A bought camera module hangs under a toy quadcopter in a housing whose lower part is this piece, closed by a lid from 2.6 mm below the belly upward. From the craft's centre and the belly's face, in mm, with the camera looking along -y, the module's board is 19 wide from y -4.2 to its end at y 9.5 and lies with its underside at -5.9; its lens barrel, 5.4 across, points forward at height -6.6 from the middle of a block, 8 wide and 8 high, that begins at y -14.85, and an 11 wide memory card stands out at the back to y 13.7, between -4.6 and -3.8. Two posts of the battery door end at -5.3, at x ±9.4, y -8, and take 1.4 x 6 screws from below; the housing must stay within 14 each side of centre and 16 below the belly, leave the card to finger and thumb, and be made 50,000 times a year.

The module should drop in from above with its lens already on, so the openings for lens and card are notches open to the rim. The lens notch is 5.5 mm wide with a round bottom, and the card's slot is 11.8 mm wide. The mould's core forms both, without slides.

I mould it in ABS as an oval trough with 1 mm walls and a 1.6 mm front face. Its back is at y 10.7, so the card stands 3 mm out. Two pairs of ribs, at y -1 and 7, carry the board at -5.9.

The trough curves in under the screws and would thin the wall beside their heads to 0.4 mm, so it swells into a small blister at each side. There a 2.9 mm well lets the head in from below, and 1.2 mm of plastic is clamped between head and door post.

The deepest point is 13.5 mm below the belly. The face also has two narrow slits and stepped-back cheeks.

The part in FreeCAD (millimetres):

```python
"""Camera tub. The belly's face lies at z = 30.5 (BELLY); x and y run from the craft's centre."""

import math
import FreeCAD as App
import Part
from FreeCAD import Vector

WALL = 0.9
SKIN = 1  # of the trough's walls and the board's ribs
DRAFT = 0.6
CLEARANCE = 1.6
COUNTERBORE = 2.9
WIDE_BOSS = COUNTERBORE + 2 * WALL
BELLY = 30.5
CAMERA_FRONT, CAMERA_HALF, CAMERA_BOTTOM, CAMERA_WIDEST = -16.6, 12.1, 17, 26.2
CAMERA_BACK, CAMERA_SPLIT = 10.7, 27.9
CAMERA_FACE, CHEEK_X, CHEEK_Z, CHEEK_DEPTH, SLIT_X, SLIT_W, SLIT_Z = 1.6, 7.1, 21.4, 0.6, 9, 1.3, 22.3
LENS_Z = 23.9
BARREL_D = 5.4
CAMERA_SCREW_X, CAMERA_SCREW_Y, CAMERA_SCREW_SEAT, CAMERA_BOSS_TOP, BLISTER_Z = 9.4, -8, 24, 25.2, 19.8
MODULE_W = 19
MODULE_Z = 24.6
MODULE_T = 0.8
MODULE_RIBS = (-1, 7)
CARD = (11, 15, 0.8)  # microSD


def post(d, z0, z1, draft=DRAFT):
    """A round boss or core pin that is d across at z1 and widens toward z0."""
    height = abs(z1 - z0)
    grow = height * math.tan(math.radians(draft))
    base, axis = Vector(0, 0, z0), Vector(0, 0, z1 - z0)
    if not draft:
        return Part.makeCylinder(d / 2, height, base, axis)
    return Part.makeCone(d / 2 + grow, d / 2, height, base, axis)


def rib(x0, x1, y0, y1, z0, z1, draft=DRAFT):
    """A rib or block with these sides at z1, which widens toward z0."""
    grow = abs(z1 - z0) * math.tan(math.radians(draft))
    (x0, x1), (y0, y1) = sorted((x0, x1)), sorted((y0, y1))
    if not draft:
        return Part.makeBox(x1 - x0, y1 - y0, abs(z1 - z0), Vector(x0, y0, min(z0, z1)))
    rings = []
    for g, z in ((grow, z0), (0, z1)):
        corners = [(x0 - g, y0 - g), (x1 + g, y0 - g), (x1 + g, y1 + g), (x0 - g, y1 + g), (x0 - g, y0 - g)]
        rings.append(Part.makePolygon([Vector(x, y, z) for x, y in corners]))
    return Part.makeLoft(rings, True, True)


def block(x0, x1, y0, y1, z0, z1):
    return rib(x0, x1, y0, y1, z0, z1, 0)


def camera_screws():
    return [Vector(s * CAMERA_SCREW_X, CAMERA_SCREW_Y, 0) for s in (1, -1)]


def blister_outline(x, y, r, z):
    """A rounded rectangle about the screws' line, with half sizes x and y and corner radius r."""
    corners = [(x - r, y - r, 0), (r - x, y - r, 90), (r - x, r - y, 180), (x - r, r - y, 270)]
    arcs = [Part.makeCircle(r, Vector(cx, CAMERA_SCREW_Y + cy, z), Vector(0, 0, 1), a, a + 90) for cx, cy, a in corners]
    edges = []
    for i, arc in enumerate(arcs):
        edges += [Part.makeLine(arcs[i - 1].Vertexes[-1].Point, arc.Vertexes[0].Point), arc]
    return Part.Wire(edges)


def camera_body(less, face=None):
    """The camera's tub up to the belly, less a wall: an oval trough with a blister round each screw."""
    half, top = CAMERA_HALF - less, BELLY
    ellipse = Part.Ellipse(Vector(half, -20, CAMERA_WIDEST), Vector(0, -20, CAMERA_BOTTOM + less), Vector(0, -20, CAMERA_WIDEST))
    sides = Part.makePolygon([
        Vector(-half, -20, CAMERA_WIDEST),
        Vector(-half - 0.15, -20, top),
        Vector(half + 0.15, -20, top),
        Vector(half, -20, CAMERA_WIDEST),
    ])
    profile = Part.Wire([ellipse.toShape(0, math.pi)] + sides.Edges)
    trough = Part.Face(profile).extrude(Vector(0, 40, 0))

    shrink = 16 * math.tan(math.radians(DRAFT))
    front, back = CAMERA_FRONT + (face or less), CAMERA_BACK - less
    trough = trough.common(rib(-16, 16, front + shrink, back - shrink, top, top - 16))

    bottom = BLISTER_Z + less
    shrink = (top - bottom) * math.tan(math.radians(1))
    outlines = [blister_outline(half + 0.75 - g, 4 - less - g, 2.4 - less - g, z) for g, z in ((0, top), (shrink, bottom))]
    return trough.fuse(Part.makeLoft(outlines, True, True)).removeSplitter()


def tub_notches():
    """The two slits in the camera's face, the lens's notch and the card's slot; all are open upward."""
    r = BARREL_D / 2 + 0.05
    slits = [rib(s * SLIT_X - SLIT_W / 2, s * SLIT_X + SLIT_W / 2, -20, CAMERA_FRONT + CHEEK_DEPTH, CAMERA_SPLIT + 1, SLIT_Z) for s in (1, -1)]
    lens = rib(-r, r, -20, -13, CAMERA_SPLIT + 1, LENS_Z)
    lens = lens.fuse(Part.makeCylinder(r, 7, Vector(0, -20, LENS_Z), Vector(0, 1, 0)))
    card = block(-CARD[0] / 2 - 0.4, CARD[0] / 2 + 0.4, CAMERA_BACK - 2, 20, MODULE_Z + MODULE_T + 0.2, 30)
    return slits + [lens, card]


room = camera_body(SKIN, CAMERA_FACE)
for p in camera_screws():
    room = room.cut(post(WIDE_BOSS, 16, CAMERA_BOSS_TOP).translated(p))
for s in (1, -1):
    room = room.cut(rib(s * CAMERA_SCREW_X, s * 14, CAMERA_SCREW_Y - 1.5, CAMERA_SCREW_Y + 1.5, 17, CAMERA_BOSS_TOP))
    for y in MODULE_RIBS:
        room = room.cut(rib(s * (MODULE_W / 2 - 1.6), s * 14, y - SKIN / 2, y + SKIN / 2, 16, MODULE_Z))
room = room.removeSplitter()

tub = camera_body(0).cut(room)
tub = tub.cut(block(-20, 20, -20, 20, CAMERA_SPLIT, 40))
for p in camera_screws():
    tub = tub.cut(post(COUNTERBORE, 17, CAMERA_SCREW_SEAT).translated(p))
    tub = tub.cut(post(CLEARANCE, 20, CAMERA_SPLIT, 0).translated(p))
for s in (1, -1):
    tub = tub.cut(rib(s * CHEEK_X, s * 15, -20, CAMERA_FRONT + CHEEK_DEPTH, 16, CHEEK_Z))
for notch in tub_notches():
    tub = tub.cut(notch)

result = tub.removeSplitter()
Part.show(result)
```
